- Long wall of a roof curb's level upper sleeve; it carries the unit's seat.
- Datum: seat top, outer face, mid-length.
- A seat rail saddles the wall's head: 22.4 mm of room across, starting 0.5 mm inside the wall's inner face, under a 1.5 mm top. Its mitred corners need support outside the wall's corners.
- Seven 5.5 mm screws come in from outside, 9.5 mm down, through the rail's outer leg. They need metal there and 1.5 diameters to an edge; lift 2.1 kN.
- End walls, 1127.2 mm apart over their outer faces, butt on the inner face.
- The base's top edge is up to 305 mm down on a roof that falls along the wall, and about 314 mm on one that falls across it; overlap at least 38 mm.
- Six 6.3 mm screws, 235 to 324 mm down, carry 3.9 kN.
- A collar 8.5 mm across, 351 mm from mid-length and 337 mm down, must reach the base behind. The sleeve may be fitted either way round.
- Outdoors; 1000 a year.

A 2 mm galvanised sheet, laser cut and folded twice, makes wall, seat flange and screw lip in one. The lower edge is 355.6 mm below the seat, which gives 51 mm of overlap or more along the slope and about 41 mm across it.

The flange turns outwards under the rail, and the lip turns down at its edge, where the rail screws arrive. The lip ends 18.5 mm below the seat, so the screws sit 9 mm from its edge, or 1.6 diameters.

Flange and lip run on 18 mm past each end of the wall, so that the rails' corners have something to rest on.

The collar would strike the lower edge, so a notch 19 mm wide and 25.4 mm high lets it through with 2.4 mm above it. There is one at each end, because the sleeve may go on either way round.

CAD program (CadQuery, mm):

```python
"""Upper side wall."""

import cadquery as cq

INCH = 25.4
LENGTH = 44.0625 * INCH
HEIGHT = 14 * INCH  # the nominal height: rail top to the lower edge of the upper sleeve
SHEET = 1.5
WALL = 2
RAIL_TOP = INCH
RAIL_PLAY = 0.5  # on either side of the wall top; each wall goes into its rail singly, before the corners are welded
WALL_SET = SHEET + RAIL_PLAY + WALL  # rail's inner face to the wall's outer face
OUT_L = LENGTH + 2 * WALL_SET
LIP = 17  # turned down from the top flange
FLANGE_OVER = 18  # the side walls' flanges run on under the rails' corners
COLUMN_PITCH, FIRST_SPLICE = 15 * INCH, 6 * INCH  # the first splice lies 6 in at most from the downhill corner
SIDE_COLUMNS = [FIRST_SPLICE - OUT_L / 2 + n * COLUMN_PITCH for n in range(3)]
NOTCH_W = 19
UPPER_NOTCH = INCH  # in the upper sleeve's edge, for the highest collar
W = WALL / 2
LIP_Y = RAIL_TOP - SHEET - RAIL_PLAY - W - WALL_SET
BEND_Z = -SHEET - 2 * WALL  # where both bends begin


def folded(length):
    """A length of folded sheet along x; the inside radius is one thickness."""
    return (
        cq.Workplane("YZ")
        .moveTo(-WALL, -HEIGHT)
        .lineTo(-WALL, BEND_Z)
        .tangentArcPoint((WALL, -SHEET), relative=False)
        .lineTo(LIP_Y + W - 2 * WALL, -SHEET)
        .tangentArcPoint((LIP_Y + W, BEND_Z), relative=False)
        .lineTo(LIP_Y + W, -SHEET - LIP)
        .lineTo(LIP_Y - W, -SHEET - LIP)
        .lineTo(LIP_Y - W, BEND_Z)
        .tangentArcPoint((LIP_Y - W - WALL, -SHEET - WALL), relative=False)
        .lineTo(WALL, -SHEET - WALL)
        .tangentArcPoint((0, BEND_Z), relative=False)
        .lineTo(0, -HEIGHT)
        .close()
        .extrude(length / 2, both=True)
    )


flange_ends = (
    cq.Workplane("XY")
    .pushPoints([(-(OUT_L + FLANGE_OVER) / 2, 0), ((OUT_L + FLANGE_OVER) / 2, 0)])
    .box(FLANGE_OVER, 3 * WALL, 2 * HEIGHT)
)
notches = (
    cq.Workplane("XY", origin=(0, 0, -HEIGHT))
    .pushPoints([(-SIDE_COLUMNS[-1], 0), (SIDE_COLUMNS[-1], 0)])
    .box(NOTCH_W, 3 * WALL, 2 * UPPER_NOTCH)
)

result = folded(OUT_L + 2 * FLANGE_OVER).cut(flange_ends).cut(notches)
```
